Water poured from our glass laboratory bottle clings to the lip and runs down the outside. Design the part that sits round the lip and stops this.

Datum is the flat glass seat below the lip, level from 37.8 to 41 mm diameter. Above it:
- a groove 36.8 mm across up to 1.7 mm, then a 45° flank out to the lip at 2.3;
- the lip, 38 ±0.27 mm across, up to the rim at 3.7; corners R0.5;
- the closed cap's ceiling at 4.3. Its thread crests, 42.45 mm across at least, must pass freely.

It stays on through 121 °C steam with the cap off, and meets ethanol and dilute bleach. No adhesive. Users replace it by hand, pushing with less than 200 N; they may warm it first. We fit 300,000 a year.

Polypropylene suits the job: water wets it poorly, it bears the steam, and it stretches enough to snap on without glue.

The bore is 37.5 mm, so the 38 mm lip keeps it stretched and limits seepage. A bead 37 mm across, 0.5 mm a side smaller than the lip, catches under it. Steam grows the ring by 18.75 × 1.45×10⁻⁴ × 101 = 0.27 mm a side, which leaves 0.23 mm. With the smallest lip and largest bore only 0.03 mm remains, so that pair needs testing. An 11° lead-in and a 0.65 mm skirt ease fitting; the push, estimated at 100 N when warmed to 60 °C, is also to be tested.

The top rises from rim height to 4.0 mm at a thin flared edge, so the last drop runs back. That leaves 0.3 mm under the cap. Fitted, the edge is 40.6 mm across and clears the thread crests by 0.9 mm a side. The injection mould parts under this edge and at the bead's crest, so neither is an undercut.

CAD program (build123d, mm):

```python
"""Pouring ring. Z = 0 is its underside, on the glass seat; RIM_Z, LIP_Z and SEAT_Z are heights above the bottle's foot."""

from build123d import *

RIM_Z = 98.8
LIP_R, LIP_Z, SEAT_Z = 19, 97.4, 95.1  # the pouring ring sits between lip and seat
RING_HIGH, RING_WALL = 4, 0.65
HUG = 0.25  # a side: its bore stays stretched on the lip by this
SNAP = 0.5  # a side: its bead is stretched over the lip by this, and still catches in steam
RING_R = LIP_R - HUG
LEAD_R = LIP_R - 0.1  # its chamfered foot starts on the lip's rounded edge
EDGE_R, EDGE_Z = RING_R + 1.3, 3.6  # 40.6 across as fitted, so the cap's thread crests, 42.45 across at least, pass it
CREST_Z, CATCH_Z = 1.6, LIP_Z - SEAT_Z - SNAP  # snap bead: a lead-in of 11 degrees, and a catch that lies on the lip's flank
RING_SECTION = [
    (RING_R, 0.3), (LEAD_R, 0), (RING_R + RING_WALL, 0), (RING_R + RING_WALL + 0.03, EDGE_Z - 0.7, 1),  # chamfered foot and skirt
    (EDGE_R, EDGE_Z), (EDGE_R - 0.02, RING_HIGH), (EDGE_R - 0.4, RING_HIGH),  # pouring edge
    (RING_R + 0.02, RIM_Z - SEAT_Z), (RING_R, CATCH_Z + SNAP - HUG),
    (LIP_R - SNAP, CATCH_Z), (LIP_R - SNAP, CREST_Z),  # snap bead
]
section = RING_SECTION

with BuildPart() as solid:
    with BuildSketch(Plane.XZ) as sketch:
        Polygon(*[corner[:2] for corner in section], align=None)
        for r, z, rounding in (corner for corner in section if len(corner) == 3):
            fillet(sketch.vertices().sort_by_distance((r, z, 0))[0], rounding)
    revolve(axis=Axis.Z)

result = solid.part
```
